The engine of our slope mower draws its cooling air through a 250 mm round opening in the hood's roof. Design the guard over it.

Origin: the opening's centre, on the roof's upper face, with y toward the rear. Four seats stand 10 mm high on the roof, each over an M6 thread, at x = ±165, y = −160 and y = +130. The engine's rotating screen comes to within 30 mm of the seats' level.

Needed: at least 330 cm² of open area, with no opening in the guard itself wider than 8 mm, so that sticks and fingers stay out. The machine pushes forward under branches, which must slide over the guard and not catch on its front. Grass dust settles on it and has to be brushed off. 150 a year.

Air area comes first. Sixty slots of 80 × 8 mm, in three columns of twenty, open 376 cm². Each slot has round ends and passes 626 mm². The 12 mm pitch leaves 4 mm bars between them.

The sheet is S235, 2 mm thick, with all slots cut by laser in the same run as the outline. Its level part measures 370 × 330 mm, larger than the opening on every side; with the ramp, the flat blank is about 370 × 368 mm. Raised on the 10 mm seats, it lets air reach the opening from slots that lie outside the circle too. The 10 mm gap at its sides and rear stays open.

The front is bent down 14° into a ramp about 37 mm long, which ends about 1 mm above the roof. Branches ride up it and do not hook under the sheet. One more 8 mm slot is cut in the ramp. The corners are rounded, and four 6.6 mm holes take the screws.

The part in build123d (millimetres):

```python
"""Intake lid. Stands off the roof; its grille of 375 cm2 keeps sticks and fingers out of the engine's fan.

Drawn in the machine's coordinates: the opening's centre, on the roof's upper face, lies at (0, 160.3, 684.1),
and the roof falls 1.2 degrees toward the rear (+y).
"""

import math
from build123d import *

SIDES = (-1, 1)
CLEAR = {3: 3.4, 4: 4.5, 5: 5.5, 6: 6.6, 8: 9, 10: 11, 12: 13}
CRANK_Y = 160
SKIN = 2
RAIL_D = 32
ROOF_Y = -120
ROOF_Z = 672
ROOF_FALL = 1.2
LID_HALF = 185
LID_YS = (-20, 310)
LID_GAP = 10
LID_RAMP = 14
RAMP_SLOT = (90, 8)
GRILLE_SLOT = (80, 8)
GRILLE_PITCH = (86, 12)
GRILLE_COUNT = (3, 20)


def sin(degrees):
    return math.sin(math.radians(degrees))


def cos(degrees):
    return math.cos(math.radians(degrees))


def symmetric(*half):
    return [*half, *((-c[0], *c[1:]) for c in reversed(half))]


def polygon(corners):
    """A face through the corners; (x, y, r) is a rounded one."""
    face = Face(Wire.make_polygon([c[:2] for c in corners]))
    for x, y, *radius in corners:
        if radius:
            face = face.fillet_2d(radius[0], [min(face.vertices(), key=lambda v: math.hypot(v.X - x, v.Y - y))])
    return face if face.normal_at().Z > 0 else -face


def holes(places, diameter, depth):
    with Locations(*places):
        Cylinder(diameter / 2, 2 * depth, mode=Mode.SUBTRACT)


def beyond(plane, start, end, angle, thickness, radius=None):
    """Axis of a bend on the edge start to end of a sheet, and the plane of the flange, whose y leads away from it."""
    a, b = plane.from_local_coords(start), plane.from_local_coords(end)
    along = (b - a).normalized()
    radius = radius or thickness
    axis = Axis(a + plane.z_dir * (thickness + radius if angle > 0 else -radius), -along if angle > 0 else along)
    foot = a + along * (plane.origin - a).dot(along)
    return axis, Plane(Vector(Vertex(foot).rotate(axis, abs(angle))), -along, plane.z_dir.rotate(axis, abs(angle)))


def fold(plane, start, end, angle, thickness, radius=None):
    """Adds a bend to the sheet that lies on plane, left of the edge start to end; returns the flange's plane."""
    axis, flange = beyond(plane, start, end, angle, thickness, radius)
    a, b, up = plane.from_local_coords(start), plane.from_local_coords(end), plane.z_dir * thickness
    revolve(Face(Wire.make_polygon([a, b, b + up, a + up])), axis, abs(angle))
    return flange


def flange(plane, start, end, angle, thickness, length, corner=5, radius=None):
    """A bend with a plain flange on it."""
    leg = fold(plane, start, end, angle, thickness, radius)
    a, b = (leg.to_local_coords(plane.from_local_coords(p)).X for p in (start, end))
    extrude(leg * polygon([(a, 0), (b, 0), (b, length, corner), (a, length, corner)]), thickness, dir=leg.z_dir)
    return leg


ROOF = Plane((0, ROOF_Y, ROOF_Z), (1, 0, 0), (0, sin(ROOF_FALL), cos(ROOF_FALL))).offset(RAIL_D / 2)  # the underside of the roof's sheet


def on_roof(x, y, above=0):
    return Location(ROOF) * Pos(x, y - ROOF_Y, above)


LID_SCREWS = [on_roof(side * (LID_HALF - 20), y, 2 * SKIN + LID_GAP) for y in (LID_YS[0] + 20, LID_YS[1] - 20) for side in SIDES]
LID_PLANE = ROOF.offset(SKIN + LID_GAP)

front, rear = (y - ROOF_Y for y in LID_YS)
ramp = (LID_GAP - 1) / sin(LID_RAMP)
with BuildPart() as lid:
    with BuildSketch(LID_PLANE):
        add(polygon(symmetric((LID_HALF, front), (LID_HALF, rear, 20))))
        with Locations((0, CRANK_Y - ROOF_Y)):
            with GridLocations(*GRILLE_PITCH, *GRILLE_COUNT):
                SlotOverall(*GRILLE_SLOT, mode=Mode.SUBTRACT)
    extrude(amount=SKIN)
    with BuildSketch(flange(LID_PLANE, (-LID_HALF, front), (LID_HALF, front), -LID_RAMP, SKIN, ramp, corner=15)):
        with Locations((0, ramp / 2)):
            SlotOverall(*RAMP_SLOT)
    extrude(amount=SKIN, mode=Mode.SUBTRACT)
    holes(LID_SCREWS, CLEAR[6], 6)

result = lid.part
```
